An RF matching box tunes itself with a motor-driven vacuum capacitor. This part holds the capacitor's drive end, which is live at 3.2 kV peak and 13.56 MHz, on the earthed base. Sizes run from the capacitor's axis at the outer face of the 56 mm contact disc on its end.
- Capacitor: four M4 threads on a 44 mm circle. The upper and lower screws clamp the disc; their washers are 9 mm across and the heads stand 4.9 mm out. The two side threads are free for this part.
- A 16 mm boss stands 6.5 mm out of the disc.
- Base: 46 mm below the axis, with two countersunk M3 holes 49 mm apart, 5 mm out from the disc.
- A 20 mm coupling turns 11 mm out from the disc.
- Load: half of a 1 kg capacitor, and 0.4 N m when the motor meets the end stops.
- At least 8 mm between live and earthed metal.
- Air up to 60 °C; 400 a year.

The plate has to insulate and carry at once, so it is milled from PEI, which stays stiff at 60 °C and loses little at RF. At 400 a year a mould is hard to repay.

It is 10 mm thick. That leaves 1 mm to the coupling and 3.5 mm of plastic on each side of the M3 threads in the foot. Motor torque puts only 0.4/0.049 = 8 N on each of those screws. Their holes end 10.5 mm up, more than 14 mm from the edge of the live disc, and the disc itself stays 18 mm above the base.

Two 10 mm holes clear the screws that clamp the disc. Those joints are therefore metal to metal, and creep in the plastic cannot loosen them. Two 4.5 mm holes at the sides take the screws that hold the capacitor to the plate. The 20 mm bore clears the boss by 2 mm all round.

The model, in OpenSCAD:

```openscad
// Tune plate.

$fn = 96;

eps = 0.01;

CLEAR = 4.5;  // M4 clearance
PITCH = 0.5;  // M3 thread
TAP_DEPTH = 9;
MOUTH = 0.5;
SHEET = 2;
DRIVE_SPAN = 49;
AXIS_Y = 48;
CAP_PCD = 44;
TUNE_PLATE = [64, 10];
PLATE_TOP = 32;
PLATE_BORE = 20;
HEAD_ROOM = 10;
CORNER = 3;

function around(size) = [-size / 2, size / 2];

CAP_HOLD = [for (s = around(CAP_PCD)) [s, 0]];  // these screws hold a capacitor to its plate
CAP_LAP = [for (s = around(CAP_PCD)) [0, s]];  // these clamp the contact disc metal to metal, clear of the plastic
PLATE_FOOT = SHEET - AXIS_Y;
screw = 3;

wide = TUNE_PLATE[0];
thick = TUNE_PLATE[1];

module rounded_rectangle(size, r) {
    offset(r = r)
        translate([r, r])
            square([size[0] - 2 * r, size[1] - 2 * r]);
}

module holes(d, places) {
    for (p = places)
        translate(p)
            circle(d = d);
}

// Blind thread along +z with a chamfered mouth, drilled three pitches deeper.
module tapped(size, depth) {
    translate([0, 0, -eps]) {
        cylinder(h = depth + eps, d = size);
        cylinder(h = size / 2 + MOUTH + eps, r1 = size / 2 + MOUTH + eps, r2 = 0);
        cylinder(h = depth + 3 * PITCH + eps, d = size - PITCH);
    }
}

difference() {
    linear_extrude(thick)
        difference() {
            translate([-wide / 2, PLATE_FOOT])
                rounded_rectangle([wide, PLATE_TOP - PLATE_FOOT], CORNER);
            holes(CLEAR, CAP_HOLD);
            holes(HEAD_ROOM, CAP_LAP);
            holes(PLATE_BORE, [[0, 0]]);
        }
    for (s = around(DRIVE_SPAN))
        translate([s, PLATE_FOOT, thick / 2])
            rotate([-90, 0, 0])
                tapped(screw, TAP_DEPTH);
}
```
